- Carries rotor, brake hub and encoder of an 80 W servo motor and drives the customer's coupling.
- Datum: mounting face z = 0, rearward positive.
- Coupling: plain 8 h6, from z = −25 to −5.
- Front bearing: bore 10, z = 0 to 6, located both ways; a 0.8 mm wire ring holds it in front.
- Rotor core and end rings: bore 10.5, z = 9.85 to 40.45, pressed on.
- Brake hub: bore 9, z = 45.2 to 52.2, with a 3 x 3 x 6 key; retaining compound holds it endwise.
- Fixed brake magnet: bore 9.2, z = 56 to 80.5, must not touch.
- Rear bearing: bore 6, z = 81.1 to 87.1, shoulder of at least 8.4.
- Encoder hub: bore 5, seated on the shaft's end at z = 93, M2.5 screw.
- Loads: 98 N radial at z = −20, 29 N axial, 0.86 N m peak, 5,000 rpm.
- 20,000 a year.

Everything must slide on from one end or the other, so the diameters fall away from a single 12.5 collar between front bearing and rotor. Both seat against it.

I turn the shaft from C45, toughen it, and grind the fitted diameters between centres so that they share one axis. Both centre holes open at 60 degrees, like the grinding centres, to mouths of 2.8 in front and 3.2 at the rear. In a 90 degree cone a centre would bear only on an edge, at the rear on the mouth of the thread. Bending is worst at the step behind the coupling: 98 x 15 / 50 = 29 MPa. Peak torque adds 8.6 MPa of shear. A 0.3 radius eases that step, so the coupling needs a chamfer to reach it.

The rotor seat is 10.53, or 0.03 tight. Behind it the shaft drops to 10.2, then to 8.98, so that the hub slides on and the compound has room; the key carries the brake's torque. Through the brake magnet it is 8.6, which leaves 0.3 all round. That neck ends in a small chamfer, so the rear bearing gets exactly its 8.4 shoulder.

The wire ring lies in a round groove 9.2 across at the bottom. The rear stub is 4.98, with an M2.5 thread 5 deep.

CAD program (OpenSCAD, mm):

```openscad
/* Shaft. */

$fn = 96;
eps = 0.01;

LEAD_IN = 0.3;
EDGE = 0.2;
FINE_EDGE = 0.1;
PITCH = 0.45;
FRONT_BEARING = [10, 22, 6];
REAR_BEARING = [6, 19, 6];
SNAP_WIRE = 0.8;
SNAP_GROOVE_D = 9.2;
SNAP_GROOVE_R = 0.5;
SNAP_LAND = 1.6;
SHEET = 0.35;
SHEETS = 74;
CORE_Z = 12.2;
CORE_L = SHEET * SHEETS;
CORE_MIDDLE = CORE_Z + CORE_L / 2;
ROW_SHEETS = 38;
BALANCE_T = 2;
ROTOR_BORE = 10.5;
PRESS = 0.03;
ROW_L = SHEET * ROW_SHEETS;
ROTOR_Z = CORE_MIDDLE - ROW_L;
BRAKE_L = 24.5;
BRAKE_Z = 56;
AIR_GAP = 0.12;
ARMATURE_T = 2.85;
HUB_L = 7;
HUB_CLEAR = 0.8;
HUB_BORE = 9;
HUB_FIT = 0.02;
HUB_KEY = 3;
HUB_KEY_L = 6;
KEYSEAT_DEPTH = 1.8;
ARMATURE_Z = BRAKE_Z - AIR_GAP - ARMATURE_T;
HUB_Z = ARMATURE_Z - HUB_CLEAR - HUB_L;
WALL_Z = BRAKE_Z + BRAKE_L;
REAR_BEARING_Z = WALL_Z + 0.6;  // the inner ring runs clear of the magnet body
SHAFT_D = 7.995;
SHAFT_OUT = 25;
SHAFT_USABLE = 20;
STEP_D = 9;
STEP_BLEND = 0.3;
SHAFT_CHAMFER = 0.5;
CENTRE_D = 2.8;
CENTRE_DRILL = 1.25;
CENTRE_DEPTH = 3;
CENTRE_ANGLE = 60;  // the angle, at both ends, is that of the grinding centres
COLLAR_D = 12.5;
WAIST_D = 10.2;
NECK_D = 8.6;  // the neck's end is the 8.4 abutment that a 626 needs
JOURNAL_FIT = 0.005;
STUB_D = 5;
STUB_Z = 88.5;
SHAFT_END_Z = 93;
STUB_PLAY = 0.02;
// for the encoder hub's screw
CENTRE_M = 2.5;
STUB_THREAD = 5;
STUB_SINK = 3.2;

// The room of a drilled hole under z = 0, with its point, its thread at the major diameter and its countersink.
module blind_hole(d, depth, sink, sink_angle, thread = 0, thread_depth = 0) {
    top = thread > 0 ? thread : d;
    tapped = thread > 0 ? [[thread / 2, -thread_depth], [d / 2, -thread_depth]] : [];
    rotate_extrude()
        polygon(concat(
            [[0, eps], [sink / 2, eps], [sink / 2, 0],
             [top / 2, -(sink - top) / 2 / tan(sink_angle / 2)]],
            tapped,
            [[d / 2, -depth], [0, -depth - d / 2 / tan(59)]]));
}

// Core drill and its depth for a blind thread.
module tapped_hole(m, thread_depth, sink, sink_angle)
    blind_hole(m - PITCH, round(10 * (thread_depth + 1.6 * PITCH)) / 10,
               sink, sink_angle, m, thread_depth);

COLLAR_END = ROTOR_Z - BALANCE_T;
ROTOR_END = ROTOR_Z + 2 * ROW_L + BALANCE_T;
STEP_Z = SHAFT_USABLE - SHAFT_OUT;
KEYSEAT_Z = HUB_Z + HUB_L / 2;

// diameter, start, end, edge
SHAFT_STEPS = [
    [SHAFT_D, -SHAFT_OUT, STEP_Z, SHAFT_CHAMFER],
    [STEP_D, STEP_Z, -SNAP_LAND, FINE_EDGE],
    [FRONT_BEARING[0] + JOURNAL_FIT, -SNAP_LAND, FRONT_BEARING[2], EDGE],
    [COLLAR_D, FRONT_BEARING[2], COLLAR_END, EDGE],
    [ROTOR_BORE + PRESS, COLLAR_END, ROTOR_END + LEAD_IN, (ROTOR_BORE + PRESS - WAIST_D) / 2],
    [WAIST_D, ROTOR_END + LEAD_IN, HUB_Z, FINE_EDGE],
    [HUB_BORE - HUB_FIT, HUB_Z, HUB_Z + HUB_L + LEAD_IN, (HUB_BORE - HUB_FIT - NECK_D) / 2],
    [NECK_D, HUB_Z + HUB_L + LEAD_IN, REAR_BEARING_Z, FINE_EDGE],
    [REAR_BEARING[0] + JOURNAL_FIT, REAR_BEARING_Z, STUB_Z, EDGE],
    [STUB_D - STUB_PLAY, STUB_Z, SHAFT_END_Z, EDGE]
];

function round4(x) = round(x * 10000) / 10000;

// Corners of one step, as (diameter, z).
function step_corners(d, start, end, edge) = concat(
    start < COLLAR_END ? [[d - 2 * edge, start], [d, start + edge]] : [[d, start]],
    end > FRONT_BEARING[2] ? [[d, end - edge], [d - 2 * edge, end]] : [[d, end]]);

// Corners from the front to the rear; each step has a lead-in on the side that faces away from the collar.
module shaft_profile() {
    points = [for (s = SHAFT_STEPS)
              for (p = step_corners(s[0], s[1], s[2], s[3]))
                  [round4(p[0]) / 2, round4(p[1])]];
    polygon(concat([[0, -SHAFT_OUT]], points, [[0, SHAFT_END_Z]]));
}

// Fillet in the corner where the shaft meets its first step.
module step_blend() {
    difference() {
        translate([SHAFT_D / 2 - eps, STEP_Z - STEP_BLEND])
            square(STEP_BLEND + eps);
        translate([SHAFT_D / 2 + STEP_BLEND, STEP_Z - STEP_BLEND])
            circle(STEP_BLEND);
    }
}

module hub_key() {
    linear_extrude(HUB_KEY)
        hull()
            for (side = [-1, 1])
                translate([0, side * (HUB_KEY_L - HUB_KEY) / 2])
                    circle(d = HUB_KEY);
}

difference() {
    rotate_extrude()
        difference() {
            union() {
                shaft_profile();
                step_blend();
            }
            // snap ring groove
            translate([SNAP_GROOVE_D / 2 + SNAP_GROOVE_R, -SNAP_WIRE / 2])
                circle(SNAP_GROOVE_R);
        }

    // keyseat
    translate([0, HUB_BORE / 2 - KEYSEAT_DEPTH, KEYSEAT_Z])
        rotate([90, 0, 180])
            hub_key();

    // centres
    translate([0, 0, -SHAFT_OUT])
        rotate([180, 0, 0])
            blind_hole(CENTRE_DRILL, CENTRE_DEPTH, CENTRE_D, CENTRE_ANGLE);
    translate([0, 0, SHAFT_END_Z])
        tapped_hole(CENTRE_M, STUB_THREAD, STUB_SINK, CENTRE_ANGLE);
}
```
